To sink, a survey vehicle carries ballast that it leaves on the sea bed, each piece weighing 33 to 35 kg in sea water and hanging under a 2,500 N electromagnet with a flat 90 mm pole, whose face has two crossed grooves, 4 mm wide and 2 mm deep, open to the sea at its rim. It hangs in a well 250 mm across, with the pole 110 mm above the keel line; two springs, 23 mm across and 36 mm long when fitted, stand 85 mm fore and aft of the centre and bear 6 mm above the pole's level, each pushing down with 110 N. On deck an M10 × 90 screw from below, its head inside the keel line, holds the piece on a 25 mm deep thread in the pole; new vehicles take four a year, and the piece must let go at once when the current stops.

The magnet needs iron and the piece is thrown away, so it is plain mild steel, sawn from 240 mm round bar. At 110 mm high it weighs 38.7 kg in air and 33.6 kg in water, fills the well to the keel line and keeps 5 mm of room all round.

The top is ground flat, so that the pole meets it everywhere. Paint covers it all, and the film on top is a thin gap that stops leftover magnetism from holding it.

The magnet carries 380 N of weight in air and 220 N of springs, well under its 2,500 N. Two seats, 25 mm wide and 30 mm deep, keep the springs upright.

An 11 mm hole runs through the middle for the deck screw. Its head sinks into a recess 41 mm deep, which leaves 21 mm of thread in the pole. With the screw out, the hole lets water into the middle of the joint and the pole's grooves carry it across, so suction can't hold the weight.

The part in CadQuery (millimetres):

```python
"""Drop weight. Its top is ground flat, and the paint on it is the gap that breaks the magnet's remanence.
With the power off the deck screw holds it on the pole; once that is out, its hole lets the sea into the joint.
The origin is the middle of the top, at the pole's level and 110 above the keel line; X runs fore and aft."""

import cadquery as cq

WEIGHT_D = 240
WEIGHT_H = 110
EJECTOR_X = 85
EJECTOR_D = 23
EJECTOR_SINK = 30
DECK_SCREW_HOLE = 11
DECK_SCREW_RECESS = (18, 41)

recess_d, recess_depth = DECK_SCREW_RECESS

weight = cq.Workplane("XY").circle(WEIGHT_D / 2).extrude(-WEIGHT_H)
ejectors = (
    cq.Workplane("XY")
    .pushPoints([(-EJECTOR_X, 0), (EJECTOR_X, 0)])
    .circle((EJECTOR_D + 2) / 2)
    .extrude(-EJECTOR_SINK)
)
deck_screw_hole = cq.Workplane("XY").circle(DECK_SCREW_HOLE / 2).extrude(-WEIGHT_H)
deck_screw_recess = (
    cq.Workplane("XY", origin=(0, 0, -WEIGHT_H))
    .circle(recess_d / 2)
    .extrude(recess_depth)
)

result = weight.cut(ejectors).cut(deck_screw_hole).cut(deck_screw_recess)
```
